The left cheek of a robot's wrist fork is aluminium and turns on a thin ball bearing of 50 x 65 x 7 mm. Its outer ring is pressed into the cheek, against a shoulder 3 mm thick with a 59 mm bore, with only 0.02 mm of interference and stands 0.1 mm proud of the floor around it. As the wrist warms, the ring may creep round or walk out, and this part must hold it. The inner ring and the seals must stay free. Taking the bearing's centre and outer face as datum, a toothed belt passes 4 mm above, its two runs up to 20 mm either side of the centre line. A 41 mm pulley turns inside them. There is solid cheek outside the bearing to a radius of 56 mm. The space is dry; 900 are needed each year.

The press fit can't be trusted: 65 mm x 11 x 10⁻⁶ x 30 K = 0.02 mm, so a rise of 30 K uses up the interference. Clamping the ring's face works at any temperature, because the 0.1 mm by which it stands out makes the keeper bear on the ring first.

The keeper is a flat ring with a 61 mm bore. It laps the outer ring by 2 mm and stays off the inner one. The belt passes 4 mm above the bearing, so I use 2 mm sheet and keep 2 mm free.

Screw heads would stand higher than the belt's edge. They go on three ears on a 75 mm circle, turned so that two lie 32 mm to the sides of the centre line, outside the belt's runs, and the third behind the pulley.

It only has to press, so laser-cut S235 with zinc is enough. Three M4 screws hold it.

The model, in FreeCAD:

```python
"""Bearing keeper."""

import math
import FreeCAD as App
import Part
from FreeCAD import Vector

CLEAR = {3: 3.4, 4: 4.5, 5: 5.5, 6: 6.6, 8: 9, 10: 11}
KEEPER_BORE = 61
KEEPER_D = 71
KEEPER_T = 2
KEEPER_BOLTS = 75
KEEPER_EAR = 10


def polar(r, angle):
    return Vector(r * math.cos(math.radians(angle)), r * math.sin(math.radians(angle)), 0)


rim = KEEPER_D / 2
bolts = KEEPER_BOLTS / 2
ear = KEEPER_EAR / 2
angles = [60, 180, 300]

# half the angle that an ear takes out of the rim
half = math.degrees(math.acos((rim**2 + bolts**2 - ear**2) / (2 * rim * bolts)))

edges = []
for angle in angles:
    start, end = polar(rim, angle - half), polar(rim, angle + half)
    edges.append(Part.Arc(start, polar(bolts + ear, angle), end).toShape())
    edges.append(Part.Arc(end, polar(rim, angle + 60), polar(rim, angle + 120 - half)).toShape())
KEEPER = Part.Face(Part.Wire(edges))

part = KEEPER.extrude(Vector(0, 0, KEEPER_T))
holes = [Part.makeCylinder(KEEPER_BORE / 2, KEEPER_T + 2, Vector(0, 0, -1))]
holes += [Part.makeCylinder(CLEAR[4] / 2, KEEPER_T + 2, polar(bolts, angle) - Vector(0, 0, 1)) for angle in angles]

result = part.cut(holes)
Part.show(result)
```
